Rear shell for a 40 W touch-screen computer on a clinic machine.

Datum: centre of the shell's open rim, y up, z to the rear.
- A front bezel, 400 × 382 mm with 14 mm corners, ends at z = -1.
- The computer's front part, 336 × 264 mm, is centred at y = 18 and reaches z = 4. Its rear part, 240 × 170 mm, is centred and ends at z = 64.
- A steel plate stands at z = 67. M4 screws at (±50, ±50) go through it into the computer and must clamp the shell between.
- A cable bush about 26 mm wide sticks 2 mm out of the plate at (0, -50).
- An aerial with an M6 thread leaves through the top at x = -165, z = 11.

The heat must get out without a fan. Fire-retardant, wiped clean. 250 a year.

A wide, shallow shell at 250 a year suits vacuum forming. I use 3 mm ABS V0, which just fills the gap between computer and plate, so the four screws clamp it solidly. It must be formed over a male mould: the back touches first and keeps nearly its 3 mm, and the walls take the stretch. The back takes 0.11 m² of the 0.15 m² outline, and the 0.04 m² left would cover the 0.13 m² of walls and step at only 0.9 mm. So the sheet must be clamped 75 mm outside the rim all round: then 0.18 m² of it stretches over 0.27 m² of walls, step and border, and the walls average about 2 mm, not the 3 mm drawn. They carry no load, but the sheet must be rated V0 at 1.5 mm, and no wall may be thinner than that. The corners thin most, so they must be measured on the first shell, and the sheet clamped wider if they fall short.

The rim is 398 × 380 mm, 1 mm inside the bezel on each side, so a small mismatch does not show. The shell is stepped: a tray 24 mm deep, then a narrower box back to z = 67. The walls lean 3° to leave the mould, and the box's underside slopes much more. Outside edges are rounded to 6 mm on the tray and 14 mm on the box, so that the sheet does not thin sharply there.

Holes are drilled after forming. There are 4.5 mm holes for the mount, one of 28 mm that clears the bush, and one of 6.6 mm for the aerial. Nineteen 5 mm vents run up each side of the box, so warm air can leave near the top and cool air enter below. They are only a help: with the air inside 25 K above the room, their 750 mm² pass about 2 W. The shell's 0.2 m² sheds about 20 W at 4 W/m²K, and the screen's 0.07 m² of glass about 18 W at 10 W/m²K, which makes up the 40 W. So in a room of 25 °C the computer works in air of about 50 °C, and must be rated for it.

The part in CadQuery (millimetres):

```python
"""Screen back."""

import math
import cadquery as cq

FORM_DRAFT = 3
SHELL_T = 3
BEZEL = (400, 382, 22)
BEZEL_R = 14
SCREEN_BACK, SCREEN_BACK_UP, SCREEN_DEPTH, VESA, VESA_CABLE = (356, 318), 12, 89, 100, 28
BACK_STEP, BACK_STEP_R, BACK_CHIN, AERIAL_AT = 24, 6, 178, (165, 11)
SCREEN_VENT_D, SCREEN_VENT_Z, SCREEN_VENT_PITCH, SCREEN_VENTS = 5, 36, 14, 19
SIDES = (1, -1)  # left, right
CLEAR = {3: 3.4, 4: 4.5, 5: 5.5, 6: 6.6, 8: 9, 10: 11, 12: 13.5}


def sin(angle):
    return math.sin(math.radians(angle))


def cos(angle):
    return math.cos(math.radians(angle))


def tan(angle):
    return math.tan(math.radians(angle))


def at(origin, z=(0, 0, 1)):
    """A place whose z axis points along z."""
    return cq.Plane(origin=origin, normal=z)


def four(x, y):
    return [(x, y), (-x, y), (-x, -y), (x, -y)]


BACK_DEPTH = SCREEN_DEPTH - BEZEL[2]
BACK_RIM = (BEZEL[0] / 2 - 1, BEZEL[1] / 2 - 1)
AERIAL_WAY = (0, cos(FORM_DRAFT), sin(FORM_DRAFT))
AERIAL_FOOT = (-AERIAL_AT[0], BACK_RIM[1] - AERIAL_AT[1] * tan(FORM_DRAFT), AERIAL_AT[1])


def screen_back_body(inset, past=0):
    """From the rim at z = 0 to the back, y up: a shallow tray, and on it a narrower box whose underside slopes."""
    side, rise = inset - past * tan(FORM_DRAFT), BACK_DEPTH - BACK_STEP
    back = (SCREEN_BACK[0] / 2, SCREEN_BACK[1] / 2 + SCREEN_BACK_UP, SCREEN_BACK[1] / 2 - SCREEN_BACK_UP)
    foot = (back[0] + rise * tan(FORM_DRAFT), back[1] + rise * tan(FORM_DRAFT), BACK_CHIN)
    rim = cq.Sketch().rect(2 * (BACK_RIM[0] - side), 2 * (BACK_RIM[1] - side)).vertices().fillet(BEZEL_R - side)
    tray = (
        cq.Workplane("XY", origin=(0, 0, -past))
        .placeSketch(rim)
        .extrude(BACK_STEP - inset + past, taper=FORM_DRAFT)
        .faces(">Z")
        .edges()
        .fillet(BACK_STEP_R - inset)
    )
    sections = []
    for z in (-inset, rise - inset):
        half, top, bottom = (a + (b - a) * z / rise - inset * math.hypot(1, (b - a) / rise) for a, b in zip(foot, back))
        sections.append(
            cq.Sketch().rect(2 * half, top + bottom).moved(cq.Location((0, (top - bottom) / 2, BACK_STEP + z)))
        )
    box = (
        cq.Workplane("XY")
        .placeSketch(*sections)
        .loft(ruled=True)
        .edges("not(<Z)")
        .fillet(BEZEL_R - inset)
    )
    return tray.union(box)


def screen_vents():
    """A row up each side of the box."""
    half = SCREEN_BACK[0] / 2 + (BACK_DEPTH - SCREEN_VENT_Z) * tan(FORM_DRAFT)
    return [at((side * half, SCREEN_BACK_UP + (k - (SCREEN_VENTS - 1) / 2) * SCREEN_VENT_PITCH, SCREEN_VENT_Z), (side * cos(FORM_DRAFT), 0, sin(FORM_DRAFT)))
            for side in SIDES for k in range(SCREEN_VENTS)]


back = screen_back_body(0).cut(screen_back_body(SHELL_T, 1))
for points, d in ((four(VESA / 2, VESA / 2), CLEAR[4]), ([(0, -VESA / 2)], VESA_CABLE)):
    back = back.cut(
        cq.Workplane("XY", origin=(0, 0, BACK_DEPTH)).pushPoints(points).circle(d / 2).extrude(-SHELL_T)
    )
for places, d in (([at(AERIAL_FOOT, AERIAL_WAY)], CLEAR[6]), (screen_vents(), SCREEN_VENT_D)):
    for place in places:
        back = back.cut(cq.Workplane(place).circle(d / 2).extrude(-(SHELL_T + 0.5)))

result = back
```
